Needed: 60,000 plain bearings a year for the drive pinions of a pool robot, running submerged in water that may carry grit. Positions are along the shaft, outward from the inner face of the track frame. The frame's hole is 17.4 mm wide at −6.1 mm and opens by 0.55° a side up to the frame's outer face at 3 mm. The pinion's shank has the same taper, 13.7 mm across at −6 mm and 13.9 mm at 3.9 mm, and its teeth begin at 4.5 mm. The pinion turns at 113 rpm at work. Its teeth push sideways with up to 110 N, at stall, centred at 9 mm. The shaft's other bearing is in the motor's gearhead, whose face is at −35.6 mm.

Water is the only lubricant, so the bush is HDPE, which slides well when wet and doesn't swell. The teeth overhang the bush, whose middle is at −1 mm. With the other support taken at the gearhead's face, it carries 110 × 44.6 / 34.6 = 142 N. Over its 9.9 mm length and a 14 mm bore, that is 1.0 MPa if evenly spread; the end by the teeth sees more. Surface speed is only 0.08 m/s.

Both bore and outside follow the 0.55° taper of their neighbours, so fit and play are the same all along, and the injection mould gets its draft. The outside is 0.08 mm larger than the hole, a light press. The bore has 0.3 mm of play; pressing in takes less than 0.1 of that, and enough is left for fine grit and for a warm bush.

HDPE creeps, and a press fit in it fades. A flange 22 mm across and 0.9 mm thick therefore lies on the frame under the teeth, with 0.6 mm to spare, and the bush can't work its way out on either side.

The part in CadQuery (millimetres):

```python
"""Pinion bush. Carries the motor pinion's shank next to its teeth. A light press in the frame, with its flange captive under the pinion."""

import math
import cadquery as cq

LEAST_DRAFT = 0.55
FRAME_X = 148.5
FRAME_WEB = 3
PINION_IN = 4.5
SHANK_D, PINION_BOSS, PINION_BOSS_D, PINION_BUSH_D = 13.4, 6, 23, 17.4  # the motor pinion's bearing in the frame
SHANK_PLAY, PINION_END_PLAY = 0.3, 0.6  # in its bush, before that is pressed in, and over the bush's flange
SHAFT_END = 140
FLAT_LENGTH = 14

slope, end, top = math.tan(math.radians(LEAST_DRAFT)), -PINION_BOSS, PINION_IN - PINION_END_PLAY
inner = lambda z: (SHANK_D + SHANK_PLAY) / 2 + (z - SHAFT_END + FRAME_X + FLAT_LENGTH) * slope
outer = lambda z: PINION_BUSH_D / 2 + 0.04 + (z - end) * slope
bush = (
    cq.Workplane("XZ")
    .polyline([
        (inner(end), end),
        (outer(end) - 0.4, end),
        (outer(end + 0.6), end + 0.6),
        (outer(FRAME_WEB), FRAME_WEB),
        (PINION_BOSS_D / 2 - 0.5, FRAME_WEB),
        (PINION_BOSS_D / 2 - 0.5, top),
        (inner(top) + 0.4, top),
        (inner(top - 0.4), top - 0.4),
    ])
    .close()
    .revolve(360, (0, 0, 0), (0, 1, 0))
)

result = bush
```
